In a vacuum concentrator the rotor's spindle runs in two ceramic bearings, 12 × 28 × 8 mm. This part holds them upright on the chamber floor.

Heights are from the floor, on the rotor's axis:
- The bearings stand at 4 to 12 mm and 26 to 34 mm, with spacers between.
- The floor has a 66 mm opening, an O-ring groove out to radius 36.1 mm, and three M4 threads at radius 40 mm.
- A rubber slinger, 44 mm across, turns with its underside at 39 mm.
- A magnet hub, 62 mm across, turns 6.5 mm below the floor; its 16 mm neck rises to the lower bearing.

Worst load: tubes in one half only, at 1,725 rpm, 0.132 kg × 0.071 m × (181/s)² = 307 N sideways, 71 mm up. Dilute acid vapour, ammonia and spills, up to 100 °C. Quantity: 1,000 a year.

Both bearings must share one axis, so they sit in one straight 28 mm bore, turned in a single chucking. The material is 6061 aluminium, anodised all over and PTFE-coated except on its fits, against the acid.

The lower outer ring rests on a 2 mm ledge. The 24 mm hole inside it passes the hub's neck with 4 mm all round. Above the upper bearing a 29.4 mm groove takes a circlip.

The tower is 36 mm across and ends at 38 mm, 1 mm under the slinger, which overhangs it by 4 mm and throws drips clear. At the tower's foot the side load gives 307 × 65 = 20,000 N mm, over a section modulus of 2,900 mm³: 7 MPa.

A flange 90 mm across and 4 mm thick covers the O-ring and takes the three screws. A spigot of 65.92 mm centres it within 0.04 mm; it is only 1.8 mm long and stays 4.7 mm above the turning hub.

CAD program (build123d, mm):

```python
"""Bearing housing, upright; the chamber floor is at z = PAN_Z, 120 mm above the program's origin."""

from build123d import *

CLEAR_M4 = 4.5
PAN_Z = 120
BOSS_Z = 105
OPENING_R = 33
HOUSING_CIRCLE = 40
HUB_H = 17.5
AIR_GAP = 1
COVER_T = 0.5
UPPER_HUB_Z = BOSS_Z + AIR_GAP + COVER_T
BEARING_OD = 28
BEARING_W = 8
INNER_SPACER, OUTER_SPACER, CIRCLIP_PLAY = (12.1, 16, 14), (24, 27.9, 13.9), 0.2  # bore, outside, length; the press stops on the inner one, not through the balls
BEARING_Z = (UPPER_HUB_Z + HUB_H, UPPER_HUB_Z + HUB_H + BEARING_W + INNER_SPACER[2])
SHOULDER_Z = BEARING_Z[1] + BEARING_W
FLANGE_R, FLANGE_T, TOWER_R, TOWER_Z, CIRCLIP_GROOVE, CIRCLIP_Z = 45, 4, 18, SHOULDER_Z + 4, (29.4, 1.3), SHOULDER_Z + CIRCLIP_PLAY
HOUSING_OUTLINE = [(TOWER_R - 0.5, TOWER_Z), (TOWER_R, TOWER_Z - 0.5), (TOWER_R, PAN_Z + FLANGE_T + 2), (TOWER_R + 2, PAN_Z + FLANGE_T), (FLANGE_R - 0.5, PAN_Z + FLANGE_T),
                   (FLANGE_R, PAN_Z + FLANGE_T - 0.5), (FLANGE_R, PAN_Z), (OPENING_R - 0.04, PAN_Z), (OPENING_R - 0.04, PAN_Z - 1.4), (OPENING_R - 0.4, PAN_Z - 1.8)]
HOUSING_BORE = [(BEARING_OD / 2 + 0.5, TOWER_Z), (BEARING_OD / 2, TOWER_Z - 0.5), (BEARING_OD / 2, BEARING_Z[0]), (OUTER_SPACER[0] / 2, BEARING_Z[0]), (OUTER_SPACER[0] / 2, HOUSING_OUTLINE[-1][1])]
UP = (Align.CENTER, Align.CENTER, Align.MIN)


def polygon(points, plane=Plane.XZ):
    return plane * Face(Wire.make_polygon(points))


with BuildPart() as housing:
    revolve(polygon(HOUSING_OUTLINE + HOUSING_BORE[::-1]), Axis.Z)
    with Locations((0, 0, CIRCLIP_Z)):
        Cylinder(CIRCLIP_GROOVE[0] / 2, CIRCLIP_GROOVE[1], align=UP, mode=Mode.SUBTRACT)
    with Locations((0, 0, PAN_Z)):
        with PolarLocations(HOUSING_CIRCLE, 3, 90):
            Hole(CLEAR_M4 / 2)

result = housing.part
```
